Needed: the ring that holds the main bearing and oil seal in a robot's elbow gear. Datum: the gear case's front face, outward positive.

- Case bore Ø65. The bearing's outer ring lies in it, its face at −2. A shim behind it, peeled to suit at assembly, lets it stand 0.025 proud, so the screws nip it before the clamping faces meet. The rollers run on Ø52.5, and only the outer ring may be touched.
- A Ø50 output shaft turns through the middle, sealed by a 50 × 62 × 7 shaft seal.
- The case has eight Ø4.5 holes on Ø83 from 22.5°, through which M4 screws reach the housing, and four M3 threads on Ø83 from 0°.
- The gear must stay closed on the bench, before it is mounted.
- The next link's face turns at +9. A stop pin sweeps past outside radius 47.5.
- Tilting moment up to 60 N m. The ring rides on the arm, so weight counts.
- 600 a year.

Tilting loads the bearing ring with about 60 / 0.0525 = 1.1 kN, which twelve screws hold easily. That allows aluminium, and 7075 is hard enough under the screw heads.

The ring is turned from tube in one chucking, so the Ø62 seal seat runs true to the pilot that enters the case bore. That pilot reaches 2 mm in and presses on the bearing's outer ring. Its lip starts at Ø56, outside the roller circle and 3 mm clear of the shaft all round, and also backs the seal.

The flange is Ø92, which passes the stop pin by 1.5 mm. It is 7 mm thick, so it stays 2 mm short of the turning link. All heads are sunk. Four M3 screws close the gear on the bench, and eight M4 holes take the mounting screws later.

CAD program (build123d, mm):

```python
"""Bearing retainer 20. z = 0 is the next link's face; the brief's datum, the case's front face, lies at z = -9."""

import functools
import math
from types import SimpleNamespace as Sizes
from build123d import *

def polar(r, angle):
    return r * math.cos(math.radians(angle)), r * math.sin(math.radians(angle))


def circle_of(d, count, first=0):
    return [polar(d / 2, first + 360 * k / count) for k in range(count)]


LEAD = 0.5  # lead-in chamfer
PLAY = 0.02
CLEAR = {3: 3.4, 4: 4.5, 5: 5.5, 6: 6.6}
SINK = {3: 6, 4: 7.5, 5: 9, 6: 11}  # counterbores
MOTOR_100 = Sizes(watts=100, side=40, corner=19, flange=5, spigot=30, circle=46, m=4, screws=2, lengths=(70, 36, 26), neck=12, grams=(400, 120, 210, 70))


def drive_sizes(**given):
    """A drive's sizes, and its stations along z: the output face is 0 and the motor lies below."""
    g = Sizes(**given)
    g.race = -g.land - g.bearing[2]  # the bearing's inner end
    g.boss_z = g.race - g.disc_t  # the cup's output face
    g.spigot_z = g.boss_z - 2.5  # the end of the flange's spigot, inside the cup
    g.seat = round(g.boss_z - g.cup, 1)  # the rigid ring's two faces
    g.back = round(g.seat - g.width, 1)
    g.hub_end = round(g.back - g.proud, 1)
    return g


G20 = drive_sizes(size=20, od=70, width=7.5, circle=62, count=12, first=15, m=3, pitch_d=50.8, cup=21.3, boss=32, boss_t=4.3, boss_bore=16, boss_circle=24, boss_count=8, boss_m=5,
                  proud=4.7, hub=21, shaft=9, key=3, grams=(130, 56, 84), bearing=(40, 65, 10), bearing_grams=(85, 65), seal=(50, 62, 7), land=11, disc_t=6.5, washer_t=2,
                  out_pilot=20, out_circle=33, out_count=6, out_m=5, out_depth=7.5, dowel=4, flange=92, mount=-25, body=75, bolt_circle=83, bolt_m=4, motor=MOTOR_100, motor_z=-71.5,
                  input_seal=(12, 22, 5), plate_holes=(0, 3, 6, 9), screws=Sizes(cup=20, ring=14, plate=25, retainer=10, bolt=30, out=18, motor=12))


def half_section(profile):
    """The face to revolve about Z, from corners (radius, z); a third number breaks the corner, a negative one rounds it."""
    with BuildSketch(Plane.XZ) as face:
        with BuildLine():
            Polyline([p[:2] for p in profile], close=True)
        make_face()
        for r, z, size in [p for p in profile if len(p) == 3]:
            corner = face.vertices().sort_by_distance((r, z, 0))[0]
            chamfer(corner, size) if size > 0 else fillet(corner, -size)
    return face.sketch


def spun(profile):
    with BuildPart() as solid:
        revolve(half_section(profile), Axis.Z)
    return solid.part


def hole(kind, d, depth, wall, **more):
    """A hole going down from z = 0, with the cutter that shapes it; wall: its corners (radius, z) from mouth to axis."""
    return Sizes(kind=kind, d=d, depth=depth, cutter=spun([(0, 0), *wall]), **more)


@functools.cache
def drilled(d, depth, sink=0, sink_depth=0):
    """A plain hole, with a counterbore if asked."""
    mouth = [(sink / 2, 0), (sink / 2, -sink_depth), (d / 2, -sink_depth)] if sink else [(d / 2, 0)]
    return hole("drilled", d, depth, [*mouth, (d / 2, -depth), (0, -depth)], sink=sink, sink_depth=sink_depth)


HOLE_TABLE = []  # every hole that has been cut, with its places


def holes(kind, face, spots=((0, 0),)):
    """Cuts a hole at each spot of a face, in the part being built."""
    places = [face * Pos(*spot) for spot in spots]
    HOLE_TABLE.append((kind, places))
    with Locations(*places):
        add(kind.cutter, mode=Mode.SUBTRACT)


def top(z):
    return Pos(0, 0, z)


def case_bolts(g):
    return circle_of(g.bolt_circle, 8, 22.5)


def race_r(bearing):
    """The radius of a bearing's rollers or balls."""
    return (bearing[0] + bearing[1]) / 4


def retainer_bolts(g):
    return circle_of(g.bolt_circle, 4)


def outer_shoulder(g):
    """The inner radius of what touches a crossed roller bearing's outer ring."""
    return math.ceil(race_r(g.bearing) + 1)


def retainer_profile(g):
    rim, seal, pilot, lip = g.flange / 2, g.seal[1] / 2, g.bearing[1] / 2 - PLAY, outer_shoulder(g)
    return [(seal, -2, LEAD), (rim, -2, LEAD), (rim, 2 - g.land), (pilot, 2 - g.land), (pilot, -g.land, LEAD), (lip, -g.land), (lip, -2 - g.seal[2]), (seal, -2 - g.seal[2])]


g = G20

with BuildPart() as ring:
    revolve(half_section(retainer_profile(g)), Axis.Z)
    holes(drilled(CLEAR[g.bolt_m], g.land, SINK[g.bolt_m], g.bolt_m), top(-2), case_bolts(g))
    holes(drilled(CLEAR[g.m], g.land, SINK[g.m], g.m), top(-2), retainer_bolts(g))

result = ring.part
```
